The front of a cabinet has a visible frame round its upper door. It also carries the door's pivots.

Datum: x from the cabinet's middle, y back from its front face, z from the floor.
- Outline, set by the cabinet: x = ±572, top z = 1642, corners R64. Its lower ends stand on blocks at z = 1090, whose outer front edge has a 10 mm bevel that must run on.
- Backing plate at y = 55, with M5 screws from behind at x = ±559.5, z = 1130, 1330 and 1530, and at x = 0 and ±400, z = 1629.5.
- Door pane: x = ±545, top z = 1614, corners R37. It must swing free.
- Door pivots: M6 screws from inside at y = 15, z = 1562.
- Gas springs: M6 from inside at y = 40, z = 1190; each pushes with 150 N.
- Seen by every customer. 200 a year.

A mould or casting isn't worth it at 200 a year, and a frame cut from plate would waste nearly all of it. So I bend one 25 × 60 flat bar to a U, with no joint in sight, and rout it to 55 deep.

Bending 25 mm of metal round a mean radius of 51.5 stretches the outside by 12.5 / 51.5 = 24%. Hard aluminium would crack, so 6063 is bent soft, just after quenching, and then aged to T6. The 10 mm bevel is routed afterwards, because bending would distort it. Bending also narrows the bar's outer side by up to 12%, or 3.6 mm on each face, and swells its inner side as much. So both faces are routed flat after the bend: 4 mm comes off the rear and 1 mm off the front, where the bevel removes what is still low.

A 25 mm leg leaves 2 mm beside the pane and 3 above it. It is also thick enough for blind M6 threads, 11.5 deep, for the pivots and springs, so nothing shows outside. Against 150 N on a leg screwed every 200 mm, the bending stress is about 1 MPa.

All M5 threads are in the rear face, 13 deep. The paint is silver.

CAD program (OpenSCAD, mm):

```openscad
// Upper surround.

$fn = 96;
eps = 0.01;

WIDTH = 1174;
HEIGHT = 1642;
SIDE = WIDTH / 2;
PANEL_DEEP = 15;
WALL = SIDE - PANEL_DEEP;
CORNER = 64;
SURROUND_B = 25;
SURROUND_D = 55;
SURROUND_CHAMFER = 10;
OPENING = WALL - SURROUND_B;
FASCIA_Z = [990, 1090];
DOOR_PIVOT = [15, 1562];
STRUT_FOOT = [40, 1190];
PITCH = [[5, 0.8], [6, 1]];
BOTH = [-1, 1];

UPPER_SURROUND_SCREWS = concat(
    [for (s = BOTH, z = [1130, 1330, 1530]) [s * (WALL - SURROUND_B / 2), z]],
    [for (x = [-400, 0, 400]) [x, HEIGHT - SURROUND_B / 2]]
);

// An outline in (x, z), extruded along Y.
module prism(start, end) {
    translate([0, end, 0])
        rotate([90, 0, 0])
            linear_extrude(end - start)
                children();
}

// A plate with square corners at its end and round ones at its edge.
module outline(half, end, edge, r) {
    hull() {
        translate([-half, end])
            square([2 * half, 1]);
        for (s = BOTH)
            translate([s * (half - r), edge - r])
                circle(r);
    }
}

// Blind tapped holes: the thread, and three pitches of core hole under it.
module tap(m, deep) {
    pitch = lookup(m, PITCH);
    translate([0, 0, -eps]) {
        cylinder(d = m, h = deep + eps);
        cylinder(d = m - pitch, h = deep + 3 * pitch + eps);
    }
}

// A flat bar bent to a U, from the cabinet's top edge down to the blocks it stands on, and chamfered.
module surround(edge, end, screws) {
    difference() {
        hull() {
            prism(SURROUND_CHAMFER, SURROUND_D)
                outline(WALL, end, edge, CORNER);
            prism(0, SURROUND_D)
                outline(WALL - SURROUND_CHAMFER, end, edge - SURROUND_CHAMFER, CORNER - SURROUND_CHAMFER);
        }

        prism(-eps, SURROUND_D + eps)
            outline(OPENING, end - eps, edge - SURROUND_B, CORNER - SURROUND_B);

        for (p = screws)
            translate([p[0], SURROUND_D, p[1]])
                rotate([90, 0, 0])
                    tap(5, 13);

        for (k = BOTH, p = [DOOR_PIVOT, STRUT_FOOT])
            translate([k * OPENING, p[0], p[1]])
                rotate([0, k * 90, 0])
                    tap(6, 11.5);
    }
}

surround(HEIGHT, FASCIA_Z[1], UPPER_SURROUND_SCREWS);
```
